We need the part that holds a gear pump under its drive, submerged in mineral oil, and leads its oil, at up to 2.5 MPa, to three valves; 3,000 a year. In mm from the pump's top face on the shaft axis (x right, 0°; y back; z up), the Ø54 pump has four M4 screws at 45°, Ø4 dowels at 200° and 340°, all on a 40 circle, and a Ø4 outlet with a 5x1.5 O-ring at (0,16); a housing at z=72 has a Ø24 bore and three M5 screws on a 45 circle at 60°, 180° and 300°; a Ø14 coupling turns between. At y=16 an M10x1 relief valve enters from x=-22 and an M10x1 union from x=24, both at z=21, and an M8x1 bleed from x=-22, z=41; behind the union a Ø8 spool moves from 18 to 21 deep, uncovering a vent at 11.5, and the bleed's Ø5 ball must not enter the passage.

Oil under pressure finds any pore, so the part is gravity die-cast in A356, which gives dense walls, and then machined. The highest hoop stress is at the mouths of the M10 ports, where 2.9 mm of wall remains: 2.5 x 10 / (2 x 2.9) = 4.3 MPa. Soundness decides, not strength.

A 24 mm column joins the foot to the head. Its bore starts at 15 mm, which gives the coupling 0.5 mm all round, and a 3 mm hole near the foot drains it into the tank.

One 4 mm drilling rises from the pump's outlet past relief valve and union to the bleed at its top, where air gathers. The spool's 8 mm bore meets a 7 mm one 21 mm deep, and that shoulder stops it; a 1.5 mm hole is its vent. The bleed's 5.3 mm guide breaks into the drilling as a slit 3.5 mm wide, too narrow for the ball.

The model, in build123d:

```python
"""Pump carrier."""

from math import cos, radians, sin, tan
from build123d import *

CUT = Mode.SUBTRACT
DRAFT = 0.5
CARRIER_H, COLUMN_D, COLUMN_BORE, FOOT_T, HEAD_D, HEAD_T, SPIGOT_H = 72, 24, 15, 8, 56, 6, 3
SPIGOT_D, HEAD_PCD, HEAD_ANGLE, CAST_DRAFT, STOCK = COLUMN_D - 0.05, 45, 60, 1.5, 0.8
LAND_D, LAND_PCD, LAND_T = 32, 66, HEAD_T - 0.5  # flat seats for the screws under the carrier's head
PUMP_D = 54
PUMP_PCD = 40
DOWEL_ANGLES = (200, 340)
DOWEL_D = 4
PORT_Y = 16
PORT_D = 4
ORING_SEAT = (8, 1.2)
VALVE_Z, BLEED_Z, WEEP_Z, LEFT_FACE, RIGHT_FACE = 21, 41, 12, 22, 24
SEAT_D = 3
GALLERY_D = 7
NIPPLE_L = 8
CHECK_SEAT = 12
SPOOL_BORE = 8
SPOOL_BACK = 6
SPOOL_STROKE = 3
DUMP_D = 1.5
DUMP_AT = 11.5
SPOOL_FLOOR = CHECK_SEAT + SPOOL_BACK + SPOOL_STROKE
BLEED_NOSE = 17
BLEED_GUIDE = 5.3
BLEED_FLOOR = 21


def lean(height, angle=DRAFT):
    return abs(height) * tan(radians(angle))


def circle_of(pcd, count=4, start=45):
    return [(pcd / 2 * cos(radians(start + k * 360 / count)), pcd / 2 * sin(radians(start + k * 360 / count))) for k in range(count)]


HEAD_HOLES = circle_of(HEAD_PCD, 3, HEAD_ANGLE)
PUMP_HOLES, DOWELS = circle_of(PUMP_PCD), [circle_of(PUMP_PCD, 1, angle)[0] for angle in DOWEL_ANGLES]
LEFT, RIGHT, FRONT, DOWN = Rot(0, -90, 0), Rot(0, 90, 0), Rot(90, 0, 0), Rot(180, 0, 0)
RELIEF_PORT = Pos(-LEFT_FACE, PORT_Y, VALVE_Z) * LEFT
BLEED_PORT = Pos(-LEFT_FACE, PORT_Y, BLEED_Z) * LEFT
CHECK_PORT = Pos(RIGHT_FACE, PORT_Y, VALVE_Z) * RIGHT
DUMP_PORT = Pos(RIGHT_FACE - DUMP_AT, PORT_Y, VALVE_Z) * FRONT * DOWN


def turned(*profile, mode=Mode.ADD):
    with BuildPart() as feature:
        with BuildSketch(Plane.XZ):
            Polygon(*profile, align=None)
        revolve(axis=Axis.Z)
    add(feature.part, mode=mode)


def block(w, d, r, z0, z1, taper=0, mode=Mode.ADD):
    with BuildPart() as feature:
        with BuildSketch():
            RectangleRounded(w, d, r) if r else Rectangle(w, d)
        extrude(amount=abs(z1 - z0))
        if taper:
            draft(feature.faces().sort_by(Axis.Z)[1:-1], Plane.XY, taper)
    add(Pos(0, 0, z0) * Rot(180 * (z1 < z0), 0, 0) * feature.part, mode=mode)


def boss(d, z0, z1, taper=0, mode=Mode.ADD):
    turned((0, z0), (d / 2, z0), (d / 2 - lean(z1 - z0, taper), z1), (0, z1), mode=mode)


def bore(d, z0, z1, taper=0):
    boss(d, z0, z1, taper, CUT)


def drilled(d, z0, z1):
    turned((0, z0), (d / 2, z0), (d / 2, z1), (0, z1 + (0.18 if z1 > z0 else -0.18) * d), mode=CUT)


def cast_disc(d, z0, z1):
    """A flange of the carrier: it thickens toward the parting at x = 0."""
    with BuildPart() as disc:
        r, rise = d / 2 + 0.1, lean(d / 2, CAST_DRAFT)
        with BuildSketch(Plane.XZ):
            Polygon((-r, z0), (0, z0 - rise), (r, z0), (r, z1), (0, z1 + rise), (-r, z1), align=None)
        extrude(amount=d, both=True)
        boss(d, z0 - 1, z1 + 1, mode=Mode.INTERSECT)
    add(disc.part)


def column_core():
    with BuildPart() as core:
        boss(COLUMN_BORE, -2, 2 * CARRIER_H, -1)
    return core.part


def carrier_casting():
    with BuildPart() as carrier:
        cast_disc(PUMP_D, -STOCK, FOOT_T)
        cast_disc(HEAD_D, CARRIER_H - HEAD_T, CARRIER_H + STOCK)
        cast_disc(COLUMN_D + 2 * STOCK, CARRIER_H, CARRIER_H + SPIGOT_H + STOCK)
        boss(COLUMN_D, 1, CARRIER_H)
        with Locations((0, PORT_Y - 4)):
            block(10, 18, 4.95, 1, BLEED_Z)
        with Locations(Pos(0, 0, CARRIER_H / 2) * RIGHT):
            block(CARRIER_H - 6, 5, 0, 0, PUMP_D / 2 - 1, CAST_DRAFT)
        for d, z, right in ((17, VALVE_Z, RIGHT_FACE + STOCK), (14.5, BLEED_Z, 6)):
            with Locations(Pos(0, PORT_Y, z) * RIGHT):
                boss(d, 0, right, CAST_DRAFT)
                boss(d, 0, -LEFT_FACE - STOCK, CAST_DRAFT)
        for port, depth in ((RELIEF_PORT, LEFT_FACE), (CHECK_PORT, SPOOL_FLOOR - 1), (BLEED_PORT, BLEED_NOSE - 1)):
            with Locations(port):
                bore(GALLERY_D - 0.5, STOCK, -depth, 1.5)
        add(column_core(), mode=CUT)
    return carrier.part


with BuildPart() as carrier:
    add(carrier_casting())
    spigot, top = SPIGOT_D / 2, CARRIER_H + SPIGOT_H
    turned((0, 0), (HEAD_D, 0), (HEAD_D, CARRIER_H), (spigot, CARRIER_H), (spigot, top), (0, top), mode=Mode.INTERSECT)
    with Locations(*HEAD_HOLES):
        bore(5.5, CARRIER_H, CARRIER_H - HEAD_T - 1)
    with PolarLocations(LAND_PCD / 2, 3, HEAD_ANGLE):
        bore(LAND_D, CARRIER_H - LAND_T, CARRIER_H - HEAD_T - 1)
    with Locations(*PUMP_HOLES, *DOWELS):
        bore(DOWEL_D, 0, FOOT_T + 1)
    with Locations((0, PORT_Y)):
        drilled(PORT_D, 0, BLEED_Z + 3)
        bore(ORING_SEAT[0], 0, ORING_SEAT[1])
    with Locations(RELIEF_PORT, CHECK_PORT):  # M10x1
        bore(10, 0, -NIPPLE_L)
        bore(9, 0, -NIPPLE_L - 1.5)
    with Locations(BLEED_PORT):  # M8x1
        bore(8, 0, -NIPPLE_L - 1)
        bore(BLEED_GUIDE, 0, -BLEED_FLOOR)
    for port, d, depth in ((RELIEF_PORT, GALLERY_D, LEFT_FACE + 4), (CHECK_PORT, SPOOL_BORE, SPOOL_FLOOR), (BLEED_PORT, GALLERY_D, BLEED_NOSE)):
        with Locations(port):
            bore(20, 0, 1)
            bore(d, 0, -depth)
    with Locations(DUMP_PORT):
        bore(DUMP_D, 0, 10)
    with Locations(Pos(0, 0, WEEP_Z) * LEFT):  # the column drains into the tank
        bore(SEAT_D, 0, COLUMN_D)

result = carrier.part
```
